The lower housing of a hand-held scanner is split along its middle plane. Design the left half (z < 0); x is forward, y up from the table.

- The right half meets it at z = 0. Its two 2.9 mm thread-forming screws enter at (−108, 18) and (−14, 15).
- Lower camera ring: axis through (0, 62), tilted up 9°. Spigot 54 mm, shoulder 68 mm across, 18 mm behind that point. In front of the shoulder the ring narrows to 60 mm.
- Inner metal frame: underside at z = −15.4, held by the same kind of screws at (−88, 26) and (−64, 22). It rises out of the top at x = −64, 16 mm wide.
- Cable sleeve for an 8 mm hole in a 2 mm wall, at the rear: x = −126, y = 30.
- Rubber sole, 126 × 68 mm, bonded under y = 5, centred on x = −61.
- The 0.85 kg scanner stands on it and gets knocked.
- 1,500 a year.

Two bodies grow together here: a barrel behind the camera, and a flat foot that reaches from x = −126 to 3 mm and 36 mm out from the middle, so that the scanner stands firmly. Such a curved, hollow shape suits injection moulding, and 1,500 a year carry the tool. PC-ABS takes the knocks.

The wall is about 2 mm. The outer faces lean by about 2° from the parting, and the flat rear and toe by 1°, which still lets them leave the mould. The lean makes the underside a shallow keel: 25 mm out from the middle it lies 1.2 mm above y = 5, and on a flat sole the scanner would rock. So the sole's designer is asked to have it moulded with an upper face that follows the keel, 1.2 mm thicker there than in the middle; so far it is still drawn flat. The sole spans both halves, so it is bonded with adhesive tape and peels off when the scanner has to be opened. Camera opening and cable hole are both cut in half by the parting plane, so neither needs a slide in the mould. The crease between barrel and foot is rounded by 1 mm, and a web fills the gap between them. Inside, an oval opening joins the two rooms, and the frame passes through.

Four bosses have 2.5 mm pilot holes for the thread-forming screws. Two reach the parting, for the other half; two stop at 15.4 mm to carry the frame. Cut straight through, the oval opening would take up to 2.5 mm off the upper half of the boss at (−64, 22), and the frame would rest there on half a ring. So the opening leaves that boss whole up to 15.4 mm. The toe is cut back to clear the camera ring by 0.3 mm.

The part in CadQuery (millimetres):

```python
"""Left foot shell."""

import math
import cadquery as cq

CAMERAS = ((0, 62, 9), (27, 239, -25))  # middle of the front face, and tilt
BEZEL_D = 68
BEZEL_FACE = 60
BEZEL_L = 18
BEZEL_NECK = 54
SHELL_WALL, SHELL_DRAFT, SHELL_PILOT = 2, 2, 2.5
SHELL_ROUND = 1  # inside corners
BEZEL_SEAT = BEZEL_NECK + 0.2  # opening in the shells
BARREL = [(-121, -20, 15, 26, 3, 3), (-102, -24, 16, 30, 3, 3), (-74, -28, 19, 32, 3, 2.6), (-44, -32, 28, 33, 2.5, 2.2), (-BEZEL_L, -34, 34, 34, 2, 2)]
FOOT = [(-126, 5, 44, 27, 5, 4), (-110, 5, 46, 33, 6, 4), (-80, 5, 42, 36, 6, 4), (-48, 5, 34, 36, 6, 4), (-20, 5, 27, 36, 6, 4), (-11, 5, 26, 34, 6, 4), (3, 5, 25, 25, 5, 4)]
FOOT_THROAT = (-50, 29, 56, 19.5)  # opening between foot and barrel: x, y, length, half width
FOOT_WEB = ([(-19, 20), (-19, 40), (-46, 40), (-46, 20)], 22, SHELL_DRAFT)  # between barrel and foot: outline, half width, draft
HEEL_BOSS = ([(-125, 21), (-114, 22), (-105, 30), (-125, 38)], 32, 4)
SHELL_SCREWS = [(-108, 18), (-14, 15)]
FRAME_SCREWS = [(-88, 26), (-64, 22)]
CAMERA_BODY = 24
FRAME_T = 3.42
FRAME_Z = -CAMERA_BODY / 2
SPINE_X = -64
SPINE_W = 16
OUTLET_Y = 30
OUTLET_D = 8


def turned(corners):
    return cq.Workplane("XZ").polyline(corners).close().revolve(360, (0, 0, 0), (0, 1, 0))


def arch(x, y0, y1, high, n0, n1, low, rake):
    """Half a section across x, from the parting at z = low up to high. It leans in by the draft, and along x by rake."""
    y, half = (y0 + y1) / 2, (y1 - y0) / 2
    lean = math.tan(math.radians(SHELL_DRAFT)) * (high - low)
    fine = []
    for k in range(201):
        t, power = k * math.pi / 200, 2 / (n1 if k < 100 else n0)
        rise = math.sin(t) ** power if 0 < k < 200 else 0
        z = low + (high - low) * rise
        fine.append(cq.Vector(x + rake * z, y + (half - lean * rise) * math.copysign(abs(math.cos(t)) ** power, math.cos(t)), z))
    run = [0]
    for a, b in zip(fine, fine[1:]):
        run.append(run[-1] + (b - a).Length)
    points = [fine[0]]
    for k in range(1, 12):
        s = run[-1] * k / 12
        i = sum(r <= s for r in run) - 1
        points.append(fine[i] + (fine[i + 1] - fine[i]) * ((s - run[i]) / (run[i + 1] - run[i])))
    points.append(fine[-1])
    ways = [cq.Vector(way * rake * (high - low), -lean, way * (high - low)).normalized() * (run[-1] / 12) for way in (1, -1)]
    curve = cq.Edge.makeSpline(points, tangents=ways, parameters=[float(k) for k in range(13)], scale=False)
    return cq.Wire.assembleEdges([curve, cq.Edge.makeLine(fine[-1], fine[0])])


def even(rows, count=22):
    """Rows at even steps, on curves that pass through the given ones without overshooting."""
    steps = [math.hypot(b[0] - a[0], max(abs(v - u) for u, v in zip(a[1:4], b[1:4]))) for a, b in zip(rows, rows[1:])]
    rates = [[(v - u) / h for u, v in zip(a, b)] for a, b, h in zip(rows, rows[1:], steps)]
    slopes = [rates[0], *([2 * p * q / (p + q) if p * q > 0 else 0 for p, q in zip(a, b)] for a, b in zip(rates, rates[1:])), rates[-1]]
    out = []
    for i in range(count):
        s, k = i * sum(steps) / (count - 1), 0
        while k < len(steps) - 1 and s > steps[k]:
            s, k = s - steps[k], k + 1
        t, h = s / steps[k], steps[k]
        out.append([(1 + 2 * t) * (1 - t) ** 2 * a + t * (1 - t) ** 2 * h * p + t * t * (3 - 2 * t) * b + t * t * (t - 1) * h * q for a, b, p, q in zip(rows[k], rows[k + 1], slopes[k], slopes[k + 1])])
    return out


def half_body(rows, wall, edges, place):
    """A smooth half body through the rows, with its ends rounded by edges. With a wall it is the room inside."""
    def grade(k, i):
        a, b = rows[max(k - 1, 0)], rows[min(k + 1, len(rows) - 1)]
        return wall * math.hypot(1, (b[i] - a[i]) / (b[0] - a[0]))

    laid = [(r[0], r[1] + grade(k, 1), r[2] - grade(k, 2), r[3] - grade(k, 3), *r[4:]) for k, r in enumerate(rows)]
    for way, edge in zip((1, -1), edges):
        (x, y0, y1, high, *full), *rest = laid[::way]
        r = max(edge - wall, 0)
        turns = [(r * (1 - math.cos(t)), r * (1 - math.sin(t))) for t in map(math.radians, (20, 38, 55, 72, 90) if r else (90,))]
        laid = ([(x + way * (wall + along - turns[0][0]), y0 + less, y1 - less, high - less, *full) for along, less in turns] + rest)[::way]
    laid = even(laid)
    rake = math.tan(math.radians(1))
    sections = [arch(*r, -1 if wall else 0, rake * (1 - 2 * k / (len(laid) - 1))) for k, r in enumerate(laid)]
    return cq.Solid.makeLoft(sections).moved(place)


CAMERA_X, CAMERA_Y, CAMERA_TILT = CAMERAS[0]
LOWER_CAMERA = cq.Location((CAMERA_X, CAMERA_Y, 0), (0, 0, 1), CAMERA_TILT)
FORWARD = cq.Location((0, 0, 0), (0, 1, 0), 90)
OUTLET = (
    cq.Location((FOOT[0][0], OUTLET_Y, 0))
    * cq.Location((0, 0, 0), (0, 1, 0), -90)
    * cq.Location((0, 0, 0), (0, 0, 1), 180)
)


def scanner_body(wall=0, blended=False):
    foot = half_body(FOOT, wall, (4, 4), cq.Location())
    barrel = half_body(BARREL, wall, (7, 0), LOWER_CAMERA)
    body = cq.Workplane(obj=foot).union(cq.Workplane(obj=barrel))
    if blended:
        def on_both(edge):
            """Whether an edge lies where foot and barrel meet."""
            middle = cq.Vertex.makeVertex(*edge.positionAt(0.5).toTuple())
            return middle.distance(foot) < 0.01 and middle.distance(barrel) < 0.01

        meeting = sorted(filter(on_both, body.edges().vals()), key=lambda e: e.Length())
        body = body.newObject(meeting[-2:]).fillet(SHELL_ROUND)
    return body


def window(x, y, length, height, depth, draft=SHELL_DRAFT):
    """A drafted opening that starts at the parting."""
    return cq.Workplane("XY", origin=(x, y, -1)).rect(length, height).extrude(depth + 1, taper=draft)


def screw_boss(z):
    return turned([(SHELL_PILOT / 2, z), (3, z), (3.4, z + 40), (0, z + 40), (0, z + 25.5), (SHELL_PILOT / 2 - 0.24, z + 25.5)])


def swelling(outline, height, draft, wall=0):
    """A drafted block that rises from the parting through a shell's skin. With a wall it is the room inside."""
    block = cq.Workplane("XY", origin=(0, 0, -wall / 2)).polyline(outline).close()
    if wall:
        block = block.offset2D(-wall)
    return block.extrude(height - wall / 2, taper=draft)


def shell_outside():
    outside = scanner_body(blended=True)
    for block in (FOOT_WEB, HEEL_BOSS):
        outside = outside.union(swelling(*block))
    return outside


def shell_room():
    room = scanner_body(SHELL_WALL)
    for block in (FOOT_WEB, HEEL_BOSS):
        room = room.union(swelling(*block, SHELL_WALL))
    x, y, length, height = FOOT_THROAT  # opened before the bosses are set in, so that they stay whole
    room = room.union(cq.Workplane("XZ", origin=(x, y, 0)).ellipse(length / 2, height).extrude(7, both=True))
    for x, y in SHELL_SCREWS:
        room = room.cut(screw_boss(0).translate((x, y, 0)))
    for x, y in FRAME_SCREWS:
        room = room.cut(screw_boss(FRAME_T - FRAME_Z).translate((x, y, 0)))
    room = room.union(window(SPINE_X, 70, SPINE_W + 6, 26, FRAME_T - FRAME_Z + 1))

    seat = cq.Workplane("XY").cylinder(8, BEZEL_SEAT / 2).val()
    room = room.union(cq.Workplane(obj=seat.moved(LOWER_CAMERA * cq.Location((-BEZEL_L, 0, 0)) * FORWARD)))
    # clears the bezel
    bezel = turned([(0, -BEZEL_L), (BEZEL_D / 2 + 0.3, -BEZEL_L), (BEZEL_FACE / 2 + 0.3, 0), (0, 0)]).val()
    room = room.union(cq.Workplane(obj=bezel.moved(LOWER_CAMERA * FORWARD)))
    outlet = cq.Workplane("XY").cylinder(8, OUTLET_D / 2).val()
    return room.union(cq.Workplane(obj=outlet.moved(OUTLET)))


result = shell_outside().cut(shell_room()).mirror("XY")
```
